Some 7.7 million of these sheets a year build up the 46 mm long stator cores of a twelve-coil servo motor whose field alternates at 250 Hz. The core is shrunk into an aluminium bore of 55, heated to 160 °C for it, and surrounds a rotor 30.2 across; a 2 mm pin at the top reaches in to radius 26.85. Each tooth takes 44 turns of wire, 0.585 over the enamel, laid by a needle 1.1 wide that enters from the bore, and moulded end pieces locate on three 1.1 mm pegs at radius 25.3, at 30°, 150° and 270°.

At 250 Hz eddy currents matter, so I choose 0.35 mm M270-35A with an insulating coat on both faces. A progressive die punches each sheet as a whole ring, which leaves no segments to join.

The outside is 55.09, a shrink of 0.09. The bore of 31.1 leaves a 0.45 gap to the rotor. Teeth are 4.7 wide. Each sends half its flux either way round the ring, so the ring between them needs at least 2.35 of steel; at the slot's corner it has 2.5.

The shoes are 6.2 wide, which leaves slot mouths of 1.9 for the needle. The slot's floor is flat and square to each tooth, so the wire lies in even layers.

Three 1.2 holes take the pegs, and stacking pins before them. They sit behind teeth, where the ring is thickest. A notch 2.1 wide and 0.7 deep receives the pin at the top.

The model, in build123d:

```python
"""Tooth lamination. One closed ring with all twelve teeth, and a notch in its back for the stator pin."""

import math
from build123d import *

TEETH, FIRST_TOOTH = 12, 90
LAMINATION = 0.35
BORE_D = 55
SHRINK_FIT = 0.09
STATOR_OD, STATOR_ID = BORE_D + SHRINK_FIT, 31.1
TOOTH_W, SHOE_W, SHOE_Y, YOKE_Y, PUNCH_CORNER = 4.7, 6.2, 16.4, 24.2, 0.25
YOKE_HOLE_D, YOKE_HOLE_R = 1.2, 25.3  # three holes take the stacking pins, and then the insulators' pegs
PIN_NOTCH = (2.1, 0.7)


def polar(radius, degrees):
    return radius * math.cos(math.radians(degrees)), radius * math.sin(math.radians(degrees))


TOOTH_ANGLES = [FIRST_TOOTH + 360 / TEETH * k for k in range(TEETH)]
YOKE_HOLES = [polar(YOKE_HOLE_R, a) for a in TOOTH_ANGLES[2::4]]


def slot_floors(apothem):
    """A flat behind each tooth, square to it, so that the wire lies in even layers."""
    with BuildSketch() as floors:
        RegularPolygon(apothem, TEETH, major_radius=False, rotation=180 / TEETH)
    return floors.sketch


with BuildPart() as sheet:
    with BuildSketch() as plan:
        Circle(STATOR_OD / 2)
        add(slot_floors(YOKE_Y), mode=Mode.SUBTRACT)
        with PolarLocations(0, TEETH):
            Rectangle(TOOTH_W, YOKE_HOLE_R, align=(Align.CENTER, Align.MIN))
            Rectangle(SHOE_W, SHOE_Y, align=(Align.CENTER, Align.MIN))
        Circle(STATOR_ID / 2, mode=Mode.SUBTRACT)
        fillet([v for v in plan.vertices() if abs(math.hypot(v.X, v.Y) - math.hypot(SHOE_W / 2, SHOE_Y)) < 0.01], PUNCH_CORNER)
        with Locations((0, STATOR_OD / 2)):
            Rectangle(PIN_NOTCH[0], 2 * PIN_NOTCH[1], mode=Mode.SUBTRACT)
        with Locations(*YOKE_HOLES):
            Circle(YOKE_HOLE_D / 2, mode=Mode.SUBTRACT)
    extrude(amount=LAMINATION)

result = sheet.part
```
